This seal lies between a milled aluminium hood and the flat top of a motor housing, in oil mist and water jets, at 96 to 105 °C. From the middle of four M4 screws on a 41 mm square, the hood's base is 49 mm square with 4 mm corners, plus a tongue 27 mm wide that reaches 27 mm to the rear. The hood's inside reaches 17 mm forward and 17.2 mm to each side, and continues rearward to 22.5 mm in a neck 15 mm wide. Grooves in the housing, with their rounded edges, begin 20.5 mm to either side. The hood is removed for service. 6,000 are needed a year.

Both faces are flat, so a gasket cut from sheet is enough, and a steel-rule die is cheap at this number. NBR resists the oil. At 105 °C it is near its long-term limit, so ageing has to be tested.

The gasket covers the whole sole, with a tab 28 mm wide under the tongue. Its window follows the hood's inside with 2 mm corner radii, where the rubber would otherwise tear. The narrowest sealing land is at the sides: the housing's grooves begin at 20.5 mm and the window ends at 17.2 mm, which leaves 3.3 mm. At the rear 4.5 mm seals.

The sheet is 1 mm thick, to be squeezed to 0.8 mm. The screw holes are 4.2 mm, close round the M4 screws, so the screws centre the gasket as they go in.

CAD program (FreeCAD, mm):

```python
"""Hood gasket."""

import math

import FreeCAD as App
import Part
from FreeCAD import Vector

HOOD_BASE = 49
HOOD_BASE_R = 4
HOOD_SCREWS = 41
HOOD_FACE = 27
ROOM_FOOT = [(12.5, -17), (17.2, -11), (17.2, 13.5), (13.2, 17.5), (7.5, 17.5), (7.5, 22.5)]
GASKET_T = 1
GASKET_HOLE = 4.2
GASKET_R = 2
GASKET_TAB = 28


def corners(w, h):
    return [(-w / 2, -h / 2), (w / 2, -h / 2), (w / 2, h / 2), (-w / 2, h / 2)]


def both_sides(half):
    return half + [(-x, *rest) for x, *rest in reversed(half)]


def figure(points, radius=0):
    """A closed outline through (x, y) or (x, y, corner radius)."""
    points = [(*p, radius)[:3] for p in points]
    spots = [Vector(x, y, 0) for x, y, r in points]
    arcs = []
    for i, (x, y, r) in enumerate(points):
        p = spots[i]
        a = (spots[i - 1] - p).normalize()
        b = (spots[(i + 1) % len(spots)] - p).normalize()
        half = a.getAngle(b) / 2
        reach = r / math.tan(half)
        middle = p + (a + b).normalize() * (r / math.sin(half) - r)
        arcs.append((p + a * reach, middle, p + b * reach))
    edges = []
    for arc, following in zip(arcs, arcs[1:] + arcs[:1]):
        edges.append(Part.Arc(*arc).toShape())
        edges.append(Part.LineSegment(arc[2], following[0]).toShape())
    return Part.Face(Part.Wire(edges))


GASKET_OUTLINE = both_sides([(HOOD_BASE / 2, -HOOD_BASE / 2, HOOD_BASE_R), (HOOD_BASE / 2, HOOD_BASE / 2, HOOD_BASE_R),
                             (GASKET_TAB / 2, HOOD_BASE / 2, 1), (GASKET_TAB / 2, HOOD_FACE + 0.5, 1)])
GASKET_WINDOW = both_sides(ROOM_FOOT)

gasket = figure(GASKET_OUTLINE).extrude(Vector(0, 0, GASKET_T))
gasket = gasket.cut(figure(GASKET_WINDOW, radius=GASKET_R).extrude(Vector(0, 0, GASKET_T)))
for x, y in corners(HOOD_SCREWS, HOOD_SCREWS):
    gasket = gasket.cut(Part.makeCylinder(GASKET_HOLE / 2, GASKET_T, Vector(x, y, 0)))

result = gasket
Part.show(result)
```
